- This is the bottom cross member of a loader rake's welded frame; it gathers the load from seven tines.
- Datum: the middle of its axis.
- End tines close both ends; their inner faces are 1,047 mm apart.
- Five 10 mm tines wrap it at 0, ±170.5 and ±341 mm.
- A mount plate, 609 mm wide and central, lies flat on its rear, 30 mm behind the axis.
- Two bracket feet stand on its top, 30 mm above the axis, at ±37.5 mm.
- Worst load: a stump on one end tine puts 8 kN downward and 17 kN rearward on that end.
- Everything is welded to it, and it works in wet soil.
- Yearly need: 1,200.

The flat seats behind and above call for a section 60 mm square, and a closed box also resists twist from the tines. I take stock S355 tube, sawn square to 1,047 mm.

The wall follows from the end load. Between the mount plate's edge and the end tine, 219 mm stands free. That gives 3.7 kNm one way and 1.8 kNm the other, together about 300 MPa at the corner of a 5 mm wall. A 4 mm wall would come to about 350 MPa, right at the yield of 355.

The end tines seal the tube, so air heated by the last weld needs a way out. One 5 mm hole in the underside does that. It is 205 mm from the middle, in the open space between two tines and clear of their welds. Left open, it would let in wash water before coating and wet soil in use, and the tube would rust from inside. So I have it welded shut once the frame's other welds have cooled, before the frame is washed and coated.

The tube is powder coated with the finished frame.

The part in CadQuery (millimetres):

```python
"""Lower tube."""

import cadquery as cq

PLATE = 10  # thickness of the tines
VENT, VENT_X = 5, 205  # lets the air out of a tube while it is welded shut; closed by a weld once the frame has cooled, before washing and coating
WIDTH = 1067
TUBE, TUBE_WALL, TUBE_R = 60, 5, 8
TUBE_L = WIDTH - 2 * PLATE

bore = (
    cq.Workplane("XY")
    .box(TUBE_L, TUBE - 2 * TUBE_WALL, TUBE - 2 * TUBE_WALL)
    .edges("|X")
    .fillet(TUBE_R - TUBE_WALL)
)
vent = (
    cq.Workplane("XY", origin=(VENT_X, 0, -TUBE / 2))
    .circle(VENT / 2)
    .extrude(2 * TUBE_WALL)
)
tube = (
    cq.Workplane("XY")
    .box(TUBE_L, TUBE, TUBE)
    .edges("|X")
    .fillet(TUBE_R)
    .cut(bore)
    .cut(vent)
)

result = tube
```
